- Job: boil 1.8 L of water for two campers, lid on, and carry a gas cartridge (110 mm across, 90 mm high) when packed.
- Datum: centre of the underside, z up.
- Lid: a 163.2 mm wall enters the mouth by 6.8 mm; its rim rests on the pot's at 168.6 mm diameter and stands 4 mm above it.
- Folded handles pass over the lid at z 108.6.
- Handle bracket, bent to suit the wall: three 3 mm solid rivets (3.2 mm holes), two at z 90.2, 5.1 mm either side of the middle, one at z 79.7 on the middle. Its sleeves rise past the rim, no nearer than 87.3 mm to the axis.
- Packed, the pot stands in a pan of 172 mm bore with an 11 mm inside heel radius and rivet heads 1.8 mm high.
- Burner supports: 100 to 140 mm.
- Load: 25 N at the centre, hung from the bracket.
- Flame, acidic food.
- 50,000 a year.

Volume, cartridge and pan settle the shape. With a 164 mm bore, the lid has 0.4 mm of play a side and 1.8 L stands 86 mm deep. At 103 mm high there are 9 mm between that water and the lid, and the folded handles still clear the lid by 1.6 mm.

The material is aluminium 3003, hard anodised. The bracket pulls with 25 × 83 / 10.5 = 198 N, shared by the two upper rivets, so the sheet is 1.21 mm. In 0.91 mm the wall would bend about 1.8 times as hard.

The blank of about 320 mm is nearly twice the pot's diameter, too much for one draw, so it takes two. A 10 mm heel keeps 146 mm of the base flat for the burner and fits inside the pan's heel. The 4.5 mm rolled rim covers the cut edge, carries the lid and stays 0.8 mm clear of the bracket's sleeves.

CAD program (FreeCAD, mm):

```python
"""Pot."""

import FreeCAD as App
import Part
from FreeCAD import Vector
from math import asin, cos, degrees, radians, sin

POT_T, PAN_T = 1.21, 0.91  # sheet gauges; a full pot stresses its wall to 65 MPa beside the rivets
POT_R, POT_H = 82, 103  # inside radius, height
POT_HEEL = 10
BEAD, BEAD_CURL = 4.5, 290  # across the rolled rim; degrees that it is rolled, until its edge lies at the wall
LID_H = 4
RIVET_HOLE = 3.2
WIRE_BEND = 6
END_PLAY = 0.2
RIVET_X = 5.1
RIVET_PAIR_Z, RIVET_LONE_Z = 16, 5.5
PLATE_RIVETS = [(-RIVET_X, RIVET_PAIR_Z), (RIVET_X, RIVET_PAIR_Z), (0, RIVET_LONE_Z)]
SLEEVE_L = 32
PLATE_R = POT_R + POT_T
LEG = SLEEVE_L + END_PLAY + WIRE_BEND  # from the wire's head to its arm
GRIP_T = 4
SPINE_H = 3.8
SWING_GAP = 1.6  # room for the grips to swing under the pan and over the lid
PAN_Z = SPINE_H + GRIP_T + SWING_GAP
POT_Z = PAN_Z + PAN_T
RIM_Z = POT_Z + POT_H
ARM_Z = RIM_Z + LID_H + SWING_GAP + SPINE_H
POT_BRACKET_Z = ARM_Z - LEG


def polar(center, radius, angle):
    """The point at an angle on a circle."""
    a = radians(angle)
    return center + Vector(radius * cos(a), 0, radius * sin(a))


def vessel(radius, height, heel, t):
    """A vessel of sheet: base, heel, wall and rolled rim."""
    outside = radius + t
    heel_center = Vector(outside - heel, 0, heel)
    bead_center = Vector(radius + BEAD / 2, 0, height - BEAD / 2)
    bead_outer, bead_inner = BEAD / 2, BEAD / 2 - t
    middle, end = 180 - BEAD_CURL / 2, 180 - BEAD_CURL

    base_outer = Vector(0, 0, 0)
    heel_outer_start = Vector(outside - heel, 0, 0)
    heel_outer_end = Vector(outside, 0, heel)
    rim_outer = Vector(outside, 0, height - BEAD / 2)
    curl_inner = polar(bead_center, bead_inner, end)
    curl_outer = polar(bead_center, bead_outer, end)
    rim_inner = Vector(radius, 0, height - BEAD / 2)
    heel_inner_start = Vector(radius, 0, heel)
    heel_inner_end = Vector(outside - heel, 0, t)
    base_inner = Vector(0, 0, t)

    profile = [
        Part.LineSegment(base_outer, heel_outer_start),
        Part.Arc(heel_outer_start, polar(heel_center, heel, -45), heel_outer_end),
        Part.LineSegment(heel_outer_end, rim_outer),
        Part.Arc(rim_outer, polar(bead_center, bead_inner, middle), curl_inner),
        Part.LineSegment(curl_inner, curl_outer),
        Part.Arc(curl_outer, polar(bead_center, bead_outer, middle), rim_inner),
        Part.LineSegment(rim_inner, heel_inner_start),
        Part.Arc(heel_inner_start, polar(heel_center, heel - t, -45), heel_inner_end),
        Part.LineSegment(heel_inner_end, base_inner),
        Part.LineSegment(base_inner, base_outer),
    ]
    face = Part.Face(Part.Wire([curve.toShape() for curve in profile]))
    return face.revolve(Vector(0, 0, 0), Vector(0, 0, 1), 360)


def rivet_hole(x, z, d):
    """The cutter of a rivet hole, square to the vessel's wall."""
    cutter = Part.makeCylinder(d / 2, 2 * d, Vector(0, d - PLATE_R, z), Vector(0, -1, 0))
    return cutter.rotated(Vector(0, 0, 0), Vector(0, 0, 1), degrees(asin(x / PLATE_R)))


shell = vessel(POT_R, POT_H, POT_HEEL, POT_T)
for x, z in PLATE_RIVETS:
    shell = shell.cut(rivet_hole(x, POT_BRACKET_Z - POT_Z + z, RIVET_HOLE))

result = shell
Part.show(result)
```
